Four of these sit in the 9.5 mm thick rubber disc of a steering coupling, on a 50 mm circle, and 120,000 are needed a year. Through each goes a 6.4 mm rivet that clamps steel parts against both faces of the disc, and the rubber must neither be crushed by the rivet nor come loose from the piece. The rubber lobe round it is 20 mm in diameter, and a 200 Nm proof torque puts up to 4 kN sideways on each. Inside the rubber, two hanks of polyester cord, each 2.5 mm wide and 0.8 mm thick, run round each piece and tie it to its two neighbours; they carry the torque from one to the next until, at 5.5° of twist, steel stops in the coupling meet and take the rest.

The clamping force should run through steel, so the bush is exactly as long as the disc is thick, 9.5 mm. The rivet then closes on a solid stack and the rubber keeps its shape.

An outside diameter of 12 mm leaves 4 mm round it in the lobe, of which 3.2 mm is rubber where the cord passes. With a 6.5 mm hole, the end faces offer 80 mm² to the clamped parts.

A plain ring in these numbers is a cold-heading job: C10C wire is squared, cupped and pierced, with little scrap. Tumbling takes off the burrs. Phosphate alone does not hold the rubber, so a rubber-to-metal bonding agent goes on over it before the cord is wound and the disc moulded.

The part in FreeCAD (millimetres):

```python
"""Bush."""

import FreeCAD as App
import Part
from FreeCAD import Vector

disc_t = 9.5
bush_d = 12
rivet_hole = 6.5

bush = Part.makeCylinder(bush_d / 2, disc_t)
hole = Part.makeCylinder(rivet_hole / 2, disc_t)

result = bush.cut(hole)
Part.show(result)
```
